Two cable chains on a machine's carriage end a little away from the faces that should hold them. The same spacer fills both gaps: 120 pieces a year.

- Gap between mounting face and chain bracket: 26.75 mm, parallel. It sets where the chain runs, so it must be kept.
- Chain bracket: plastic, with a flat sole at least 63 mm wide and 31 long. Two countersunk M5 screws, 36 apart across the width, on a line about midway along it.
- The mounting face has M5 threads to match. One faces down, the other to the rear.
- Pull from the moving chain: up to 50 N along it, 45 mm from the mounting face.
- Nothing may stick out beyond the bracket's sole, because hoses pass close by.
- Some oil mist.

The height is given, so what remains is the footprint. It should be as broad as the bracket allows, to stop the joint from rocking: 56 x 30 mm sticks out beyond the sole nowhere.

The chain's pull tips the block with 50 x 45 = 2.2 N m. Over the 15 mm from the screws to the edge that is about 150 N, shared by two M5 screws. Loose tubes on the screws would have far less width to stand on.

Two 5.5 mm holes go straight through, 36 mm apart, so that one pair of long screws clamps bracket and spacer together. The block needs no threads and fits either way up.

It is milled from 6061-T6 in two set-ups, which makes both faces parallel at 26.75 mm.

CAD program (OpenSCAD, mm):

```openscad
// Chain spacer.

$fn = 96;

SIDES = [-1, 1];
TRAY_T = 1.9;
THICK = 12.7;
CLEAR_5 = 5.5;
TABLE_W = 1050;
LEDGE_W = 53;
BEDDING_T = 2;
Y_RAIL_X = 565;
OUTPUT_L = 35;
SWING_T = 10;
RACK_X = TABLE_W / 2 + BEDDING_T + LEDGE_W;
RACK_SEAT_T = 4;
DRIVE_OFF = OUTPUT_L + 1;
POST_L = RACK_X + DRIVE_OFF - SWING_T - Y_RAIL_X - THICK / 2;
BEAM_H = 140;
BEAM_Z = 960;
X_DRIVE_Z = BEAM_Z + BEAM_H / 2 + RACK_SEAT_T + DRIVE_OFF;
DRIVE_SHELF_Z = X_DRIVE_Z + POST_L;
CHAIN_H = 36;
CHAIN_HOLE = [40, 18];
X_CHAIN_R = 75;
X_TRAY_Z = BEAM_Z - BEAM_H / 2 + TRAY_T;
X_CHAIN_Z = X_TRAY_Z + CHAIN_H / 2;
SPACER_H = DRIVE_SHELF_Z - X_CHAIN_Z - 2 * X_CHAIN_R - CHAIN_H / 2;
eps = 0.01;

translate([0, 0, -SPACER_H])
    difference() {
        translate([-30 / 2, -56 / 2, 0])
            cube([30, 56, SPACER_H]);
        for (s = SIDES)
            translate([0, s * CHAIN_HOLE[1], -eps])
                cylinder(d = CLEAR_5, h = SPACER_H + 2 * eps);
    }
```
